A fixed central rod runs through our flowmeter, and a heavy float slides on it. I need the piece that centres the rod at each end of the body and takes the float's blow.

Datum: the body's axis and the inner ledge of the seat.

- Seat: 112 mm bore. The ledge has a 100 mm bore.
- A spring ring with a 105.6 mm bore closes the seat 12 mm out from the ledge.
- A 3 mm pin stands 5 mm out of the ledge at 53 mm radius, to stop rotation.
- Rod end: 11.95 mm diameter, in a body of 15.88 mm.
- At one end of the meter a rubber buffer, 35 mm outside, bears on your part around the rod.

The blow is 3.3 kN at the centre, toward the spring ring. Up to 90 m³/h of corrosive liquid at 100 °C must pass with little loss. There are two per meter: 4,000 a year.

The flow wants an open wheel and the blow wants deep spokes. Three spokes, 12 mm wide, use the full 12 mm depth of the seat. The spring ring supports the rim at about 54 mm radius, so each spoke carries 1.1 kN on a 34 mm lever from the hub: 37,400 / 288 = 130 MPa. 316 yields at about 205 MPa cold and 175 MPa at 100 °C, so the spokes hold, and it resists the liquid.

The 40 mm hub backs the whole 35 mm buffer. The rim is open to 102 mm, leaving about 5,750 mm² for the liquid, or 4.3 m/s at 90 m³/h. Corners have 4 mm fillets to spread stress.

The pin's 3.4 mm hole lies where a spoke meets the rim, so the narrow rim isn't weakened alone.

Laser cutting from plate makes the windows cheaply in metal and time. The faces and the 111.8 mm rim are then turned, and the 12 mm hole reamed in the same chucking, because its trueness to the rim centres the float.

The model, in OpenSCAD:

```openscad
// Guide. A spoked wheel that centres the rod in the body's seat and takes the float's blow.

$fn = 192;

DOWEL_X = 53;
DOWEL_CLEAR = 3.4;
BREAK = 0.5;
GUIDE_D = 111.8;
GUIDE_T = 12;
GUIDE_HOLE = 12;
GUIDE_HUB_D = 40;
GUIDE_RIM_BORE = 102;
SPOKES = 3;
SPOKE_W = 12;
GUIDE_FILLET = 4;

eps = 0.01;

module spokes() {
    for (i = [0 : SPOKES - 1])
        rotate(i * 360 / SPOKES)
            translate([0, -SPOKE_W / 2])
                square([GUIDE_D, SPOKE_W]);
}

module guide_windows() {
    offset(r = GUIDE_FILLET)
        offset(delta = -GUIDE_FILLET)
            difference() {
                circle(d = GUIDE_RIM_BORE);
                circle(d = GUIDE_HUB_D);
                spokes();
            }
}

module blank() {
    r = GUIDE_D / 2;
    rotate_extrude()
        polygon([
            [0, 0],
            [r - BREAK, 0],
            [r, BREAK],
            [r, GUIDE_T - BREAK],
            [r - BREAK, GUIDE_T],
            [0, GUIDE_T]
        ]);
}

module guide() {
    difference() {
        blank();
        translate([0, 0, -eps])
            linear_extrude(GUIDE_T + 2 * eps) {
                guide_windows();
                circle(d = GUIDE_HOLE);
                translate([DOWEL_X, 0])
                    circle(d = DOWEL_CLEAR);
            }
    }
}

guide();
```
